A wheelchair's footplate is carried by two sliding bars, 3,000 a year, each inside an upright square tube with a 16.5 mm bore and an 8.4 mm slot down its front. From the axis of a 6 mm cross pin in the tube, on which the bar rests when lowest, the footplate's 10 mm hinge shaft lies 25 mm ahead and 19 mm up, and a spring button 12 mm in diameter goes through the bar 49 mm up. The footplate's fork is 9.2 mm wide and open through the plate to 20.5 mm ahead of the hinge; its underside, 15.5 mm below the hinge and sloping 5 degrees down toward the front, can be supported up to 44 mm ahead of the hinge. Each bar takes 300 N, 102 mm ahead of the hinge.

The bar must fill the tube, yet reach out through a narrow slot. I cut the whole side shape by laser from 20 mm plate in 6061-T6, with 1 mm to spare on the bar's front and back, then mill the bar to 16 mm square and the projecting tongue to 8 mm from both sides. That leaves 0.25 mm a side in the tube and 0.2 mm in the slot. Plate of 16 mm, used as rolled and as cut, would not do: it can be half a millimetre too thick, and the laser's edge is a few tenths out of square, so some bars would jam.

The tongue holds the hinge shaft and ends in a toe 42 mm ahead of it. The open footplate rests on the toe, so it needs no separate stop.

The load makes 300 N × 127 mm = 38 N m. With 152 mm of bar in the tube, the walls answer with about 250 N. The weakest section is at the button's hole, where only 2 mm remains in front and behind. It sees 27 N m, or about 68 MPa.

Both bores are reamed in one set-up, which keeps hinge and button in line. The bar is anodised for sliding.

The part in build123d (millimetres):

```python
"""Foot bar."""

import math
from collections import namedtuple
from functools import cache
from build123d import *

SEAT_PIVOT = (87, 420)
SEAT_TILT = 5
LEG_PIVOT, LEG_RAKE = (375, -23), 6  # on the seat
Y = Vector(0, 1, 0)
Z = Vector(0, 0, 1)
SIDES = (-1, 1)  # right, left


def pitched(place, angle=0, y=0):
    """A frame at (x, z), turned nose down by angle."""
    return Location((place[0], y, place[1]), (0, angle, 0))


SEAT = pitched(SEAT_PIVOT, -SEAT_TILT)
LEG = SEAT * pitched(LEG_PIVOT, -LEG_RAKE)


def xz(place, y=0):
    return Vector(place[0], y, place[1])


def seen(frame, place):
    """Where (x, z) of a frame lies in the side view."""
    p = (frame * Pos(xz(place))).position
    return p.X, p.Z


def side(w):
    """The sketch plane (x, z) at w to the right; it faces outward."""
    return Plane.XZ.offset(w)


def box_of(x0, x1, y0, y1, r=0):
    return [(x0, y0, r), (x1, y0, r), (x1, y1, r), (x0, y1, r)]


def corners(points, inset=0):
    """For each corner (x, y, radius) of an outline drawn inward by inset: where its round starts, its middle and its end."""
    ps = [Vector(p[0], p[1]) for p in points]
    hand = math.copysign(1, sum(a.cross(b).Z for a, b in zip(ps, ps[1:] + ps[:1])))
    rows = []
    for k, p in enumerate(ps):
        u, v = (p - ps[k - 1]).normalized(), (ps[(k + 1) % len(ps)] - p).normalized()
        turn = math.atan2(u.cross(v).Z, u.dot(v))
        r = points[k][2] if len(points[k]) > 2 else 0
        r = r and max(r - inset * hand * math.copysign(1, turn), 0.5)
        rows.append((p + Z.cross(u + v) * (hand * inset / (1 + u.dot(v))), u, v, abs(turn), r * math.tan(abs(turn) / 2)))
    room = [min(1, ((b[0] - a[0]).length - 0.2) / max(a[4] + b[4], 1e-9)) for a, b in zip(rows, rows[1:] + rows[:1])]
    out = []
    for k, (p, u, v, turn, cut) in enumerate(rows):
        cut *= min(room[k - 1], room[k])
        out.append((p - u * cut, p + (v - u).normalized() * (cut * math.tan(turn / 4)), p + v * cut) if cut > 1e-6 else (p, None, p))
    return out


def outline(points, inset=0):
    """A sketch of straight lines and rounded corners."""
    rounds, edges = corners(points, inset), []
    for (a, middle, b), following in zip(rounds, rounds[1:] + rounds[:1]):
        edges += [Edge.make_three_point_arc(a, middle, b)] if middle is not None else []
        edges.append(Edge.make_line(b, following[0]))
    face = Face(Wire(edges))
    return face if face.normal_at().Z > 0 else -face


def sketch(shape):
    return shape if isinstance(shape, (Face, Compound)) else outline(shape)


def pad(plane, shape, start, end, mode=Mode.ADD):
    """Extrudes a sketch (or several) from start to end along the plane's normal."""
    shapes = shape if isinstance(shape[0] if isinstance(shape, list) else None, (Face, Compound, list)) else [shape]
    return extrude([plane.offset(start) * sketch(s) for s in shapes], amount=end - start, dir=plane.z_dir, mode=mode)


def cut(plane, shape, start, end):
    return pad(plane, shape, start, end, Mode.SUBTRACT)


def spun(profile):
    return Solid.revolve(Plane.XZ * sketch(profile), 360, Axis.Z)


def rod(at, along, d, length):
    return Solid.make_cylinder(d / 2, length, Plane(Vector(at), z_dir=Vector(along)))


PITCH = {3: 0.5, 4: 0.7, 5: 0.8, 6: 1, 8: 1.25, 10: 1.5, 12: 1.75}
Bore = namedtuple("Bore", "at along d depth kind", defaults=[""])  # kind: drilled through, "ream", "tap", "blind" for a blind thread, or "dowel" for a blind reamed hole


def drill(holes):
    """Cuts a table of holes. A blind thread is drilled three pitches deeper."""
    tools = []
    for at, along, d, depth, kind in holes:
        if kind == "blind":
            core, deep = (d - PITCH[d]) / 2, depth + 3 * PITCH[d]
            tools.append(Plane(Vector(at), z_dir=Vector(along)) * spun([(0, 0), (d / 2, 0), (d / 2, depth), (core, depth), (core, deep), (0, deep + 0.6 * core)]))
        elif kind == "dowel":
            core, deep = d / 2 - 0.15, depth + 0.5
            tools.append(Plane(Vector(at), z_dir=Vector(along)) * spun([(0, 0), (d / 2, 0), (d / 2, depth), (core, depth), (core, deep), (0, deep + 0.6 * core)]))
        else:
            tools.append(rod(at, along, d, depth))
    if tools:
        add(tools, mode=Mode.SUBTRACT)


def inward(places, w, d, depth, kind="", sides=SIDES):
    """Holes at (x, z), drilled toward the centre plane from w."""
    return [Bore(xz(p, s * w), Y * -s, d, depth, kind) for s in sides for p in places]


LEG_X = 18
FOOT_HINGE = (43, -306)
FOOT_DROP = 12
FOOT_TILT = 5
FOOT_BAR = 16
FOOT_BAR_TOP = -170
FOOT_BUTTON_Z = -276
FOOT_DOWEL_Z = -325
TONGUE, TONGUE_TOP = 8, -290
FOOT = LEG * pitched(FOOT_HINGE, FOOT_TILT)


def on_foot(x, z):
    return seen(LEG.inverse() * FOOT, (x, z))


PLATE_T = 3.5
TOE = 42
TOE_ROOT = 9
KNUCKLE = 9.5
TOE_TOP = -FOOT_DROP - PLATE_T
FOOT_BAR_X = (LEG_X - FOOT_BAR / 2, LEG_X + FOOT_BAR / 2)
FOOT_BAR_SIDE = [(FOOT_BAR_X[0], FOOT_BAR_TOP, 2), (FOOT_BAR_X[1], FOOT_BAR_TOP, 2), (FOOT_BAR_X[1], TONGUE_TOP), (32, TONGUE_TOP, 4), (*on_foot(KNUCKLE, KNUCKLE), 9), (*on_foot(KNUCKLE + 1, TOE_TOP), TOE_ROOT), (*on_foot(TOE, TOE_TOP), 1),
                 (*on_foot(TOE, TOE_TOP - 8), 4), (*on_foot(8, TOE_TOP - 20), 20), (34, -337, 8), (30, FOOT_DOWEL_Z + 3, 8), (FOOT_BAR_X[0], FOOT_DOWEL_Z + 3, 1)]
FOOT_BAR_HOLES = [*inward([FOOT_HINGE], TONGUE / 2, 10, TONGUE, "ream", (1,)), *inward([(LEG_X, FOOT_BUTTON_Z)], FOOT_BAR / 2, 12, FOOT_BAR, "ream", (1,))]


@cache
def make_foot_bar(milled=True):
    """It slides in the square tube, and the footplate rests on the toe of its tongue.
    x runs ahead and z up the tube from the legrest's pivot; the cross pin's axis lies at x = 18, z = -325."""
    with BuildPart() as p:
        pad(side(0), FOOT_BAR_SIDE, -FOOT_BAR / 2, FOOT_BAR / 2)
        if milled:
            for s in SIDES:
                cut(side(0), box_of(FOOT_BAR_X[1], 100, -350, TONGUE_TOP + 10), s * TONGUE / 2, s * FOOT_BAR)
            drill(FOOT_BAR_HOLES)
    return p.part


result = make_foot_bar()
```
